We need the metal bracket that carries the moving end of a horizontal vacuum interrupter at 38 kV. Datum: the interrupter's axis where it meets the bracket's upright face. A Ø56 ring centres it there. A post below carries everything: its top is 90 mm under the axis, with four M12 threads on a 76 mm circle centred 72 mm behind the face. A copper bar lies 110 mm above the axis, bolted by four M12 on a 40 mm square, 50 and 90 mm behind the face. A 75 mm wide foil conductor is held by the same bolts from below and passes on 1200 A.

Four M10 bolts fix side struts, 100 mm apart across, 76 mm above and below the axis and 12.5 mm behind the face. A 15 mm thick lever turns on a Ø12 pin 145 mm behind and 49 mm below the datum, loading it with 3.7 kN. A clamp on the moving stem comes to within 30 mm of the face. 900 a year.

The bracket must hold a post, a bar and an interrupter on three faces while leaving the middle open for the clamp and the rolling foils. That gives a C. Milled from solid it would be mostly chips, so it is sand cast in A356, with 2° of draft each way from the middle and 5 mm of stock on its seats there. Toward the sides the draft takes 50 × tan 2° = 1.7 mm of that stock away, which leaves 3.3 mm. Of 3 mm only 1.3 mm would be left, too thin for sand-cast seats to clean up surely.

The upright wall is 25 mm thick, which leaves the clamp 5 mm and takes 22 mm deep M10 threads from the sides. The base is 20 mm and the upper pad 16 mm. Current only crosses the pad from bar to foils, so aluminium is ample; the joint faces are silver plated.

A fork grows from the base for the lever. Its slot is 16 mm, for 0.5 mm of play a side, and its bosses are faced to 32 mm overall. The pin presses on 2 × 8 × 12 mm at 3700/192 = 19 MPa. The outer edges of the C's sides are cast with a 4 mm radius to ease the field. Milling 3.3 mm off the seats at the sides leaves next to nothing of these radii, though: the side edges of the milled faces, inside the C as well as outside, would come out almost square, and so would the lower edge of the upright face. All of these are rounded by 2 mm after milling. The fork's side edges are cast with a 2 mm radius.

The part in FreeCAD (millimetres):

```python
"""Moving head."""

import math
import FreeCAD as App
import Part
from FreeCAD import Vector

X, Y, Z = Vector(1, 0, 0), Vector(0, 1, 0), Vector(0, 0, 1)
BOTH = (-1, 1)


def polar(radius, angle):
    return Vector(radius * math.cos(math.radians(angle)), radius * math.sin(math.radians(angle)), 0)


def spaced(count, pitch, middle=0):
    return [middle + (k - (count - 1) / 2) * pitch for k in range(count)]


def grid(x_pitch, y_pitch, middle=(0, 0)):
    return [(middle[0] + i * x_pitch / 2, middle[1] + j * y_pitch / 2) for i in BOTH for j in BOTH]


def circle(d, count=4, start=45):
    return [polar(d / 2, start + k * 360 / count) for k in range(count)]


CLEAR = {4: 4.5, 5: 5.5, 6: 6.6, 8: 9, 10: 11, 12: 13.5, 16: 17.5}
COARSE = {4: 0.7, 5: 0.8, 6: 1, 8: 1.25, 10: 1.5, 12: 1.75, 16: 2}  # ISO 261 pitches
TAP_DRILL = {4: 3.3, 5: 4.2, 6: 5, 8: 6.8, 10: 8.5, 12: 10.2, 16: 14}
RUN_OUT = 2  # pitches of core hole under a blind thread
END_PLAY = 0.5  # between links on one pin
FLOOR_Z = 990
DECK_T = 4
FLOOR_TOP = FLOOR_Z + DECK_T
BAR_HOLES = (20, 60)  # from a bar's end
CHANNEL_H = 70
POST_Y, POST_H, POST_CIRCLE, POST_HOLE = 255, 420, 76, 14  # post insulator ends: four M12 on 76
INSERT_D = 100
POST_Z = FLOOR_TOP + CHANNEL_H
HEAD_Y, HEAD_W, HEAD_WALL, HEAD_DOWN, HEAD_UP, HEAD_BASE, HEAD_PAD = 183, 100, 25, 90, 110, 20, 16
POLE_Z = POST_Z + POST_H + HEAD_DOWN
STRUT_Z = 76
STRUT_THREAD = 22
BAR_START = 30
BAR_ACROSS = 40
HEAD_TOE, HEAD_LIP, HEAD_CORNER = POST_Y - HEAD_Y + INSERT_D / 2, BAR_START + sum(BAR_HOLES), 9
HEAD_STOCK, HEAD_DRAFT, BOSS_D, BOSS_STOCK, FORK_THROAT = 5, 2, 24, 1.5, 18
EDGE_R = 2  # of the milled faces' side edges, and of the fork's
PAD_HOLES = [(x, BAR_START + y) for x in spaced(2, BAR_ACROSS) for y in BAR_HOLES]
GUIDE_FLANGE = 5
CENTRING_D = 56
BOTTLE_Y = 2 * GUIDE_FLANGE - HEAD_Y  # the moving end
STEM_OUT = 96
GAP = 20
EYE_OUT, GUIDE_LINK, LEVER_T, LINK_T, POLE_PIN = 29, 40, 15, 8, 12
FORK_W = LEVER_T + 2 * (END_PLAY + LINK_T)
STEM_ARM = 50
LEVER_SWING = math.degrees(math.asin(GAP / 2 / STEM_ARM))  # to each side
EYE = Vector(BOTTLE_Y - STEM_OUT - EYE_OUT, POLE_Z, 0)
LINK_END = EYE - X * GUIDE_LINK
PIVOT = LINK_END - polar(STEM_ARM, 90 + LEVER_SWING)
FORK_AT = Vector(0, -PIVOT.x - HEAD_Y, PIVOT.y - POLE_Z)  # in the moving head


def outline(corners, x=0, inset=0):
    """A polygon of corners (y, z) or (y, z, radius), counterclockwise seen from +x."""
    points = [Vector(x, corner[0], corner[1]) for corner in corners]
    ends = []
    arcs = []
    for k, corner in enumerate(corners):
        a = (points[k] - points[k - 1]).normalize()
        b = (points[(k + 1) % len(points)] - points[k]).normalize()
        point = points[k] + (X.cross(a) + X.cross(b)) * (inset / (1 + a.dot(b)))
        if len(corner) == 2:
            ends.append((point, point))
            continue
        # inset makes outer corners tighter and inner corners wider
        radius = corner[2] - math.copysign(inset, a.cross(b).x)
        half = a.getAngle(b) / 2
        start = point - a * (radius * math.tan(half))
        end = point + b * (radius * math.tan(half))
        middle = point + (b - a).normalize() * (radius / math.cos(half) - radius)
        ends.append((start, end))
        arcs.append((k, Part.Arc(start, middle, end).toShape()))
    arcs = dict(arcs)
    edges = []
    for k in range(len(corners)):
        edges.append(Part.LineSegment(ends[k - 1][1], ends[k][0]).toShape())
        if k in arcs:
            edges.append(arcs[k])
    return Part.Wire(edges)


def drafted(corners, height):
    """A profile raised from x = 0, with draft."""
    inset = height * math.tan(math.radians(HEAD_DRAFT))
    return Part.makeLoft([outline(corners), outline(corners, height, inset)], True, True)


def drill(part, d, points, along=Z, depth=2 * HEAD_W):
    """Holes to a depth each way from the points."""
    return part.cut([Part.makeCylinder(d / 2, 2 * depth, point - along * depth, along) for point in points])


def tap(part, d, points, along, depth):
    """Blind threads, with the core hole under them."""
    part = drill(part, d, points, along, depth)
    return drill(part, TAP_DRILL[d], points, along, depth + RUN_OUT * COARSE[d])


def head_casting():
    """A C that opens toward +y, with stock on its seats and draft both ways from x = 0."""
    foot, floor, pad, top = -HEAD_DOWN - HEAD_STOCK, HEAD_BASE - HEAD_DOWN + HEAD_STOCK, HEAD_UP - HEAD_PAD - HEAD_STOCK, HEAD_UP + HEAD_STOCK
    back, wall, toe, lip = -HEAD_STOCK, HEAD_WALL + HEAD_STOCK, HEAD_TOE + 2, HEAD_LIP + 2
    # the corners' radii suit the stock that is milled off them
    section = [(back, foot, 8), (toe, foot, 10), (toe, floor, 16), (wall, floor, HEAD_CORNER), (wall, pad, HEAD_CORNER), (lip, pad, 10), (lip, top, 10), (back, top, 27)]
    _, y, z = FORK_AT
    half = drafted(section, HEAD_W / 2)
    half = half.makeFillet(4, [e for e in half.Edges if abs(e.CenterOfMass.x - HEAD_W / 2) < 1e-3])
    nose = [(y - 36, 4 - HEAD_DOWN, 5), (y - 16, 4 - HEAD_DOWN, 10), (y + 15, z - 12, 12), (y + 15, z + 15, 14), (y - 14, z + 15, 12),
            (y - 22, z - FORK_THROAT - 1, 3), (y - 36, z - FORK_THROAT - 1, 5)]
    fork = drafted(nose, FORK_W / 2 - 1)
    fork = fork.makeFillet(EDGE_R, [e for e in fork.Edges if abs(e.CenterOfMass.x - FORK_W / 2 + 1) < 1e-3])
    boss_h = FORK_W / 2 + BOSS_STOCK
    boss = Part.makeCone(BOSS_D / 2, BOSS_D / 2 - boss_h * math.tan(math.radians(HEAD_DRAFT)), boss_h, FORK_AT, X)
    half = half.fuse(fork).fuse(boss)
    return half.fuse(half.mirror(Vector(), X)).removeSplitter()


def head_throat():
    """What is milled out of the C."""
    floor, pad, out = HEAD_BASE - HEAD_DOWN, HEAD_UP - HEAD_PAD, HEAD_TOE + 2
    section = [(HEAD_WALL, floor, HEAD_CORNER), (out, floor, HEAD_CORNER), (out, pad, HEAD_CORNER), (HEAD_WALL, pad, HEAD_CORNER)]
    return Part.Face(outline(section, -HEAD_W)).extrude(X * (2 * HEAD_W))


def milled_block():
    """What the milling leaves standing, with rounded edges; it is a little wider than the casting, so that the cast sides stay untouched."""
    wide = HEAD_W + 0.1
    block = Part.makeBox(wide, HEAD_Y, HEAD_DOWN + HEAD_UP, Vector(-wide / 2, 0, -HEAD_DOWN)).cut(head_throat())
    return block.makeFillet(EDGE_R, [e for e in block.Edges if abs(e.CenterOfMass.x) > 1 or e.CenterOfMass.y < 1])


def pole_head():
    """Machined: the interrupter's seat on y = 0, the post's below and the bus link's above."""
    part = head_casting().common(milled_block())
    part = drill(part, POST_HOLE, [p + Vector(0, POST_Y - HEAD_Y, -HEAD_DOWN) for p in circle(POST_CIRCLE)], depth=HEAD_BASE)
    part = drill(part, CLEAR[12], [Vector(x, y, HEAD_UP) for x, y in PAD_HOLES], depth=HEAD_PAD)
    return tap(part, 10, [Vector(x, HEAD_WALL / 2, z) for x, z in grid(HEAD_W, 2 * STRUT_Z)], X, STRUT_THREAD)


piece = pole_head()
piece = piece.cut([Part.makeCylinder(BOSS_D / 2 + 1, 2 * BOSS_STOCK, FORK_AT + X * (s * FORK_W / 2), X * s) for s in BOTH])
slot_w = LEVER_T + 2 * END_PLAY
piece = piece.cut(Part.makeBox(slot_w, 80, 40, FORK_AT + Vector(-slot_w / 2, -40, -FORK_THROAT)))
piece = drill(piece, POLE_PIN, [FORK_AT], X)
piece = drill(piece, CENTRING_D, [Vector(0, 0, 0)], Y, HEAD_WALL)

result = piece.removeSplitter()
Part.show(result)
```
